One end of a gantry's bridge rides on this carriage, 60 a year. With u outward from the side beam's inner face, y rearward from the carriage's middle and z up from the bearing tops, it joins two ball blocks 44 mm wide (u 36, y ±100, M5 threads on 32 x 36), a motor coil head 34 x 270 mm hanging with its top at u 117, z 42 above a magnet track whose inner face is at u 99, a crash striker (u 74, y -71, top at z -2), and the bridge's ear at z 49 (centre u 43, y 55, six M6 at u 0 and ±22, y ±52 from it, one 6 mm dowel) between two screwed-on blocks 82 x 28 mm at y -23 and 133. The coil pushes with 520 N at most, and a crash puts 7 kN on the striker.

The coil head has five M4 threads at y 0, ±40 and ±80, and two leads that rise at u 108 and 126, y 15. The striker has M5 threads at y -99 and -43, 6 mm dowels at y -110 and -32, and two limit sensors whose leads rise at y -83 and -59. The carriage's inner face takes an encoder head's bracket (two M4 at y 127 and 143, z 22) and a shipping tab (two M3 at y -108 and -92, z 6). Its top takes a lead cover (two M3 at u 54 and 94, y -98) and a cable clip (one M4 at u 103, y 90). Each screwed-on block has four M5 screws, at u 10, 32, 54 and 76.

Bearings, motor, striker and bridge must keep their places to each other, so I mill one piece from 6061 plate. It is light, and it leads heat out of the coil.

The body is 98 wide and 51 mm high, 1 mm clear of the track. A 7 mm wing reaches over the track to u 135 and carries the coil head.

The length of 300 mm covers the bearing blocks. The rear screwed-on block ends at y 147, but a 5 mm chamfer ends the flat top at y 145, so 26 of the block's 28 mm rest on it and 2 mm overhang. That does no harm: the block's screws stand 12 mm inside the edge and the ear pushes it 8 mm above the top, so tipping it takes 12 / 8 = 1.5 times the screws' clamping force, and it would slide at about 0.15 times.

The coil pushes 81 mm outside the rail: 520 x 0.081 = 42 N m, or 210 N sideways on each bearing block. A shoulder 2 mm deep aligns the blocks.

Counterbores 24 mm deep let M5 x 30 screws reach the blocks. The striker gets two dowels in round holes placed within 0.02 mm, so that both share the crash.

A pocket 40 x 130 x 18 mm between the blocks saves weight.

CAD program (CadQuery, mm):

```python
"""Left carriage. The body is drawn with x = u and mirrored before its holes are cut, so the finished part has x = -u. y is as in the brief, and z starts at the underside, 2 mm below the bearing tops."""

import cadquery as cq

SIDES = (-1, 1)
PITCH = {3: 0.5, 4: 0.7, 5: 0.8, 6: 1, 8: 1.25, 10: 1.5, 16: 2}
CLEARANCE = {3: 3.4, 4: 4.5, 5: 5.5, 6: 6.6, 8: 9, 10: 11}
COUNTERBORE = {3: 6.5, 4: 8, 5: 10, 6: 11, 10: 18}
DOWEL_D, DOWEL_L = 6, 16  # ISO 2338 m6 in H7 holes
STOP_DOWEL_SEAT = 11
LEAD_IN = 0.5
SHOULDER = 2  # depth of the seat that aligns the bearing blocks
REBATE = 1  # depth of the seats that locate tracks and plates
CORNER = 6.5  # inside corners of shallow pockets
BEAM_W = 100
GROOVE_U = 60
OUTER_LIP_U = 88
RAIL_U = 36
RAIL_SEAT = 110
TRACK_LEDGE = 115
STOP_U = (GROOVE_U + OUTER_LIP_U) / 2
Y_POSE = 25
YOKE_T = 9
YOKE_H = 55
SPACER_T = 18
TRACK_T = 2 * YOKE_T + SPACER_T
FORCER_HEAD = 11
FORCER_GAP = 1
Y_FORCER_SCREWS = (-80, -40, 0, 40, 80)
FORCER_U = BEAM_W - REBATE + TRACK_T / 2
BOOT_OFFSET = 9

# Catalogue sizes of the ball blocks, ISO 12090
BLOCK_TOP, BLOCK_W = 30, 44
HOLES_ALONG, HOLES_ACROSS = 36, 32
Y_BLOCKS = (-100, 100)

CARRIAGE_W, CARRIAGE_L, CARRIAGE_H, CARRIAGE_CHAMFER = 98, 300, 51, 5
CARRIAGE_LEVEL = RAIL_SEAT + BLOCK_TOP - SHOULDER  # underside, above the beam's foot
WING_U = FORCER_U + TRACK_T / 2
WING_LEVEL = TRACK_LEDGE + YOKE_H + FORCER_GAP + FORCER_HEAD - CARRIAGE_LEVEL
HOLLOW_W, HOLLOW_L, HOLLOW_DEEP = 40, 130, 18  # lightening pocket between the blocks
COVER_W = 48
COVER_WALL = 8
COVER_Y = -78
CLIP_U, CLIP_Y = 92, 90
CLIP_SCREW = 11
TAB_Y = -100
TAB_TOP = 16
STRIKER_Y = -71
STRIKER_SCREWS, STRIKER_DOWELS, SENSORS = (-28, 28), (-39, 39), (-12, 12)
BRIDGE_D = 120
BRIDGE_Y = 20
SEAT_U, SEAT_Y = 43, BRIDGE_Y + BRIDGE_D / 2 - Y_POSE  # middle of an ear's seat on its carriage
EAR_SCREW_GRID = [(x, y) for x in (-22, 0, 22) for y in (-52, 52)]
GUSSET_W = 28
GUSSET_SCREWS, JACK_L = (-33, -11, 11, 33), 30
PAD_T = 2
GUSSET_OFFSET = BRIDGE_D / 2 + PAD_T + JACK_L - GUSSET_W / 2
Y_SCALE_LEVEL = 107
Y_HEAD_Y = 135  # behind the carriage's middle
POST_T = 14
POST_Y = 45
SOCKET_FACE = 4
PLUG_TURN = 14
LEAD_Y = BRIDGE_Y + POST_Y - POST_T / 2 - SOCKET_FACE - PLUG_TURN  # plane of the forcer leads

TOP = cq.Workplane("XY", origin=(0, 0, CARRIAGE_H))
UNDERSIDE = cq.Workplane("YX")  # local coordinates are (y, x)
INNER_FACE = cq.Workplane("YZ")


def cleared(part, spots, thread, sink):
    """Counterbored clearance holes from the top."""
    return part.copyWorkplane(TOP).pushPoints(spots).cboreHole(CLEARANCE[thread], COUNTERBORE[thread], sink)


def tapped(part, face, spots, thread, depth):
    """Blind tapped holes, drilled past their thread."""
    pitch = PITCH[thread]
    return (
        part.copyWorkplane(face)
        .pushPoints(spots)
        .hole(thread, depth)
        .pushPoints(spots)
        .hole(round(thread - pitch, 1), depth + 3 * pitch)
    )


def reamed(part, face, spots, depth):
    """Blind dowel holes with a lead-in, drilled past their fit."""
    return (
        part.copyWorkplane(face)
        .pushPoints(spots)
        .cskHole(DOWEL_D, DOWEL_D + 2 * LEAD_IN, 90, depth)
        .pushPoints(spots)
        .hole(DOWEL_D - 0.2, depth + 1)
    )


BLOCK_SEAT = (RAIL_U - BLOCK_W / 2, RAIL_U + BLOCK_W / 2 + 2)

hollow = (
    cq.Workplane("XY")
    .center(RAIL_U, 0)
    .rect(HOLLOW_W, HOLLOW_L)
    .extrude(HOLLOW_DEEP)
    .edges("|Z")
    .fillet(CORNER)
)

carriage = (
    cq.Workplane("XZ")
    .polyline(
        [
            (0, 0),
            (BLOCK_SEAT[0], 0),
            (BLOCK_SEAT[0], SHOULDER),
            (BLOCK_SEAT[1], SHOULDER),
            (BLOCK_SEAT[1], 0),
            (CARRIAGE_W, 0),
            (CARRIAGE_W, WING_LEVEL),
            (WING_U, WING_LEVEL),
            (WING_U, CARRIAGE_H),
            (0, CARRIAGE_H),
        ]
    )
    .close()
    .extrude(CARRIAGE_L / 2, both=True)
    .edges("|X and >Z")
    .chamfer(CARRIAGE_CHAMFER)
    .cut(hollow)
    .mirror("YZ")
)

# block screws
block_screws = [
    (-RAIL_U + k * HOLES_ACROSS / 2, at + i * HOLES_ALONG / 2) for at in Y_BLOCKS for i in SIDES for k in SIDES
]
carriage = cleared(carriage, block_screws, 5, sink=24)

# striker screws and dowels
carriage = cleared(carriage, [(-STOP_U, STRIKER_Y + y) for y in STRIKER_SCREWS], 5, sink=29.5)
carriage = reamed(carriage, UNDERSIDE, [(STRIKER_Y + y, -STOP_U) for y in STRIKER_DOWELS], STOP_DOWEL_SEAT)

# forcer screws
carriage = cleared(carriage, [(-FORCER_U, y) for y in Y_FORCER_SCREWS], 4, sink=3.5)

# sensor leads and forcer leads
leads = [(-STOP_U, STRIKER_Y + y) for y in SENSORS]
leads += [(-FORCER_U + k * BOOT_OFFSET, LEAD_Y - Y_POSE) for k in SIDES]
carriage = carriage.copyWorkplane(TOP).pushPoints(leads).hole(11)

# seat screws and dowel
carriage = tapped(carriage, TOP, [(-SEAT_U + x, SEAT_Y + y) for x, y in EAR_SCREW_GRID], 6, 13)
carriage = reamed(carriage, TOP, [(-SEAT_U, SEAT_Y)], DOWEL_L / 2)

# gusset screws
gusset_screws = [(-SEAT_U + x, SEAT_Y + k * GUSSET_OFFSET) for k in SIDES for x in GUSSET_SCREWS]
carriage = tapped(carriage, TOP, gusset_screws, 5, 12)

# cover screws
cover_screws = [(-STOP_U + s * (COVER_W - COVER_WALL) / 2, COVER_Y - 20) for s in SIDES]
carriage = tapped(carriage, TOP, cover_screws, 3, 9)

# clip screw, tapped through the wing
carriage = carriage.copyWorkplane(TOP).pushPoints([(-(CLIP_U + CLIP_SCREW), CLIP_Y)]).hole(4)

# head bracket screws
head_bracket_screws = [(Y_HEAD_Y + y, Y_SCALE_LEVEL - CARRIAGE_LEVEL + 55) for y in (-8, 8)]
carriage = tapped(carriage, INNER_FACE, head_bracket_screws, 4, 10.5)

# lock tab screws
carriage = tapped(carriage, INNER_FACE, [(TAB_Y + y, TAB_TOP / 2) for y in (-8, 8)], 3, 7)

result = carriage
```
